In a ball-drive bicycle hub, six 26 mm balls on a 33 mm radius are squeezed between two outer rings, and a free-turning ring inside them must take their inward push: 8.8 kN each at the rated torque in low gear, and up to 11.3 kN when the clamp reaches its limit of about 34 kN. It runs on a 15 × 32 × 9 mm ball bearing centred in the balls' plane, and has to follow the balls when load moves them up to 0.8 mm along the axle. Traction fluid wets it, and the yearly need is 100,000.

The six pushes balance within the ring, so the bearing only guides it. The ring itself must survive the contacts. It is 100Cr6, turned from tube, hardened to 60 HRC, ground in groove and bore, and polished.

On a plain cylinder of 20 mm radius, 8.8 kN from a 13 mm radius ball works out near 6 GPa, more than hardened steel stands. A groove of 14.5 mm radius wraps round the ball and brings the estimate to 3.4 GPa, or 3.7 GPa at 11.3 kN, still to be tested. The groove is 0.5 mm deep in a rim of 41 mm diameter.

The bore is 32.10 mm, loose by 0.10 mm, so that the ring can slide along its bearing with the balls; load takes up much of that gap. At 8.8 kN the ring shrinks by about 0.035 mm in diameter and bends in by some 0.02 mm more between opposite balls, which leaves about 0.045 mm. At 11.3 kN the two come to about 0.07 mm: with a bore of 32.06 mm the ring would pinch its bearing, and with this one about 0.03 mm is left. At 10 mm the ring is 1 mm wider than the bearing. About 4 mm of steel remains under the groove.

The model, in OpenSCAD:

```openscad
/* Idler. Its groove spreads the balls' load. It slides on its bearing, so that it follows them along the axle.
z runs along the axle from one end face; the balls' plane is at IDLER_W / 2. */

$fn = 96;

BALL_D = 26;
BALL_R = 33;
IDLER_R = BALL_R - BALL_D / 2;
IDLER_RIM = 20.5;
IDLER_GROOVE = 14.5;
IDLER_W = 10;
IDLER_BORE = 32.1;  // load closes the bore by up to 0.07
CHAMFER = 0.5;

module ring_profile() {
    wall = IDLER_RIM - IDLER_BORE / 2;
    translate([IDLER_BORE / 2, 0])
        hull() {
            translate([0, CHAMFER])
                square([wall, IDLER_W - 2 * CHAMFER]);
            translate([CHAMFER, 0])
                square([wall - 2 * CHAMFER, IDLER_W]);
        }
}

module groove_profile() {
    translate([IDLER_R + IDLER_GROOVE, IDLER_W / 2])
        circle(r = IDLER_GROOVE, $fn = 360);
}

module idler() {
    rotate_extrude($fn = 180)
        difference() {
            ring_profile();
            groove_profile();
        }
}

idler();
```
